This part holds a small child's left thigh to a powered leg frame. Heights are from the knee axis and depths backward from it. The thigh is 74 mm across, centred 7 mm in front of the axis, and a 2 mm foam liner, 23 mm high, goes round its back at 39 to 62 mm. Behind it a flat arm, its face 36.2 mm back, has two M4 threads 28 mm apart at 50.5 mm height. Leather straps close over the front and are fixed by M3 screws at each side, 4 mm in front of the axis and 21 mm up. The leg must enter from the front, and from the thigh's middle there is 60 mm of room inward but only 49 mm outward, where a bar of the shank swings past. Each strap, with its washer and screw head, stands 5.7 mm out from the cuff's side. The drive can press the thigh with 260 N. Thirty are built a year.

The leg enters from the front, so the cuff is a U with the straps as its fourth side. Inside it is 78 mm wide, for the 74 mm thigh and its liner, and the walls are 3 mm. Its outside is thus 42 mm from the thigh's middle, and the outer strap's screw head clears the shank's bar by 1.3 mm. When the thigh pulls on the straps they bend the U at its rear corners, so those are fuller than a true arc and thicker there.

The back is a band only 23 mm high, which keeps the hollow of the knee free. The sides run lower, down to 9 mm, to reach the straps' screws.

A flat pad, 40 mm wide and 18 mm high, meets the arm. Its two M4 screws go in from inside and are countersunk, so their heads lie below the liner. At each strap, a boss adds 2 mm inward for an M3 insert. It fills only the space that the liner takes higher up, so it does not dig into the thigh.

Curved walls, pads and inner bosses would need a mould with slides. Thirty a year do not justify one, so it is sintered in PA12.

The part in build123d (millimetres):

```python
"""Left thigh cuff. z from the knee axis."""

from build123d import *

THICK = 9.53
LINER = 2
CLEARANCE = {2: 2.4, 2.5: 2.9, 3: 3.4, 4: 4.5, 5: 5.5}
SUNK_HEAD = 2.24
INSERT_D = 4
KNEE_Z = 225
CUFF_ARM_U = 41
THIGH_R = 37
CUFF_WALL = 3
CUFF_CORNER = 10
CUFF_SCREWS = 28
CUFF_SEAT = 4
THIGH_CUFF_Y = -7
THIGH_CUFF_Z, THIGH_BAND, THIGH_STRAP_Z = (232, 287), 264, 246
EAST = (1, 0, 0)
WEST = (-1, 0, 0)
SOUTH = (0, -1, 0)
LOW = (Align.CENTER, Align.CENTER, Align.MIN)


def on(way, *points):
    """Places whose z points out of a face."""
    return [Plane(point, z_dir=way).location for point in points]


def moved(places, along):
    return [place * Pos(0, 0, along) for place in places]


def holes(places, d, depth, lead=0.0):
    with Locations(*moved(places, -depth / 2)):
        Hole(d / 2, depth / 2)
    if lead:
        with Locations(*moved(places, -lead)):
            Cone(d / 2, d / 2 + lead, lead, align=LOW, mode=Mode.SUBTRACT)


def countersinks(places, m, depth, sunk=0.0):
    holes(places, CLEARANCE[m], depth, (SUNK_HEAD * m - CLEARANCE[m]) / 2 + sunk)


def outline(*corners):
    """A polygon; a corner (u, v, r) is rounded."""
    with BuildSketch() as sketch:
        Polygon(*[corner[:2] for corner in corners], align=None)
        for u, v, *r in corners:
            if r:
                fillet(sketch.vertices().sort_by_distance((u, v, 0))[0], r[0])
    return sketch.sketch


def both_sides(*corners):
    return [*corners, *[(-u, *rest) for u, *rest in corners[::-1]]]


def handed(side):
    if side < 0:
        mirror(about=Plane.YZ, mode=Mode.REPLACE)


THIGH_HALF = THIGH_R + LINER + CUFF_WALL
CUFF_ARM_FRONT, THIGH_PAD_Z = CUFF_ARM_U - THICK / 2, (THIGH_BAND + THIGH_CUFF_Z[1]) / 2 - KNEE_Z
THIGH_CUFF_SCREWS = on(SOUTH, *[(u * CUFF_SCREWS / 2, CUFF_ARM_FRONT - CUFF_SEAT, THIGH_PAD_Z) for u in (-1, 1)])
THIGH_STRAP_Y = THIGH_CUFF_Y + 3


def cuff_plan(half, middle, front):
    """A U round the limb, open to the front. Its back is thick where the straps bend it most."""
    inside = half - CUFF_WALL
    with BuildSketch() as plan:
        add(outline(*both_sides((half, front), (half, middle + half, half - CUFF_CORNER))))
        with Locations((0, middle)):
            Circle(inside, mode=Mode.SUBTRACT)
            Rectangle(2 * inside, half, align=(Align.CENTER, Align.MAX), mode=Mode.SUBTRACT)
    return plan.sketch


def insert_boss(place):
    with Locations(place * Pos(0, 0, -CUFF_WALL - 2)):
        Cylinder(4.5, 3, align=LOW)
    holes([place], INSERT_D, CUFF_WALL + 2)


def cuff_pad(screws, height, half, middle):
    """A flat back for the cuff, with its two screws sunk under the liner."""
    with BuildPart() as pad:
        with Locations((screws[0].position + screws[1].position) / 2 + (0, CUFF_SEAT, 0)):
            Box(CUFF_SCREWS + 12, 16, height, align=(Align.CENTER, Align.MAX, Align.CENTER))
        with Locations((0, middle)):
            Cylinder(half - CUFF_WALL + 1, 1000, mode=Mode.SUBTRACT)
    add(pad.part)
    holes(moved(screws, 12), SUNK_HEAD * 4, 12)
    countersinks(screws, 4, CUFF_SEAT)


side = 1

low, top, band = THIGH_CUFF_Z[0] - KNEE_Z, THIGH_CUFF_Z[1] - KNEE_Z, THIGH_BAND - KNEE_Z
with BuildPart() as cuff:
    extrude(Pos(0, 0, low) * cuff_plan(THIGH_HALF, THIGH_CUFF_Y, THIGH_STRAP_Y - 7), top - low)
    extrude(Plane.YZ * outline((-20, low - 1), (50, low - 1), (50, band), (22, band, 6), (5, low + 2, 6), (-20, low + 2)), 50, both=True, mode=Mode.SUBTRACT)
    cuff_pad(THIGH_CUFF_SCREWS, 18, THIGH_HALF, THIGH_CUFF_Y)
    for way in (EAST, WEST):
        insert_boss(on(way, (way[0] * THIGH_HALF, THIGH_STRAP_Y, THIGH_STRAP_Z - KNEE_Z))[0])
    handed(side)

result = cuff.part
```
